Inside a 100 mm ball camera, everything that pans turns on one fixed post, and the pan motor pushes against it. The post stands in a round recess of the ball's lower shell, 17.9 mm wide and 1 mm deep; heights count from its floor, which has two 3.4 mm holes 5.5 mm either side of the axis, reached from below. A loose stop ring of 18 mm bore lies round the post from 1 to 3 mm and must stay down yet turn freely. A 6802 bearing (15 × 24 × 5) has its lower face at 9 mm, in a turning hub of 24 mm bore. From above comes the motor's shaft, 5 mm thick with flats 3 mm apart, down to 7.5 mm. It gives 0.034 N m, and slack there shows in the picture. The camera has to open again for repair. Sixty a year.

Slack decides the material: a plastic slot would wear under the shaft's flats, so the post is turned from 6061 bar, 14 mm tall.

The slot is milled 3.06 mm wide, 0.06 over the flats, and 7.5 mm deep, which takes 6.5 mm of shaft and leaves 1 mm under its tip. It is 7.3 mm long, so the shaft can shift along it, but across it there is only 0.03 mm either way. As the camera pans, any offset between motor and bearing comes to lie across the slot, so the motor must be centred: run it through a full turn with its mounting screws just loose, then tighten them.

The foot is 17.5 mm across, which centres it in the recess and guides the stop ring. A 21 mm flange begins at 3.4 mm; it keeps the ring down with 0.4 mm to spare and clears the hub's bore by 1.5 mm all round.

Above it a 17.5 mm shoulder backs only the bearing's inner ring, on a 15.01 mm press seat.

Two M3 threads enter from below, 7 mm deep, clear of the slot. With their screws out, post, bearing and all that pans lift off together.

The part in OpenSCAD (millimetres):

```openscad
// Pan post. Its origin is the ball's centre, 50.5 above the floor of the recess. Carries the pan bearing and holds the pan motor's shaft by its flats. With its two screws out, all that pans lifts off the bowl.

$fn = 96;
eps = 0.01;

SIDES = [1, -1];
PITCH = 0.5;  // ISO 261 coarse thread, M3
B6802 = [15, 24, 5];
PAN_BEARING_Z = -41.5;
STEPPER_SHAFT = [5, 3, 10];
PIT_Z = -49.5;
PAN_SCREW_X = 5.5;
STOP_RING_T = 2;

POST_TOP = PAN_BEARING_Z + B6802[2];
PAN_SLOT_W = STEPPER_SHAFT[1] + 0.06;
PAN_SLOT_L = 4.2;
PAN_SLOT_DEPTH = 7.5;
PAN_POST_D = 17.5;
PAN_POST_Z = PIT_Z - 1;
PAN_THREAD = 7;
STOP_RING_TOP = PIT_Z + STOP_RING_T;
PAN_POST = [
    [0, PAN_POST_Z],
    [PAN_POST_D, PAN_POST_Z, 0.4],
    [PAN_POST_D, STOP_RING_TOP + 0.4],
    [21, STOP_RING_TOP + 0.4, 0.3],
    [21, PAN_BEARING_Z - 1, 0.3],
    [PAN_POST_D, PAN_BEARING_Z - 1],
    [PAN_POST_D, PAN_BEARING_Z],
    [B6802[0] + 0.01, PAN_BEARING_Z],
    [B6802[0] + 0.01, POST_TOP, 0.5],
    [0, POST_TOP],
];

function radial(p) = [p[0] / 2, p[1]];

function toward(a, b, size) = a + size * (b - a) / norm(b - a);

// The (diameter, z) corners of a turned profile, as (radius, z); a third number chamfers that corner.
function chamfered(profile) = let (n = len(profile)) [
    for (k = [0 : n - 1])
        let (p = profile[k], corner = radial(p))
        each len(p) == 2
            ? [corner]
            : [for (j = [k + n - 1, k + 1]) toward(corner, radial(profile[j % n]), p[2])]
];

// Blind thread, drilled three pitches deeper.
module tapped(d, depth) {
    translate([0, 0, -eps]) {
        cylinder(d = d, h = depth + eps);
        cylinder(d = d - PITCH, h = depth + 3 * PITCH + eps);
    }
}

module slot(length, width) {
    hull()
        for (s = SIDES)
            translate([0, s * length / 2])
                circle(d = width);
}

difference() {
    rotate_extrude()
        polygon(chamfered(PAN_POST));

    translate([0, 0, POST_TOP - PAN_SLOT_DEPTH])
        linear_extrude(PAN_SLOT_DEPTH + eps)
            slot(PAN_SLOT_L, PAN_SLOT_W);

    for (s = SIDES)
        translate([s * PAN_SCREW_X, 0, PAN_POST_Z])
            tapped(3, PAN_THREAD);
}
```
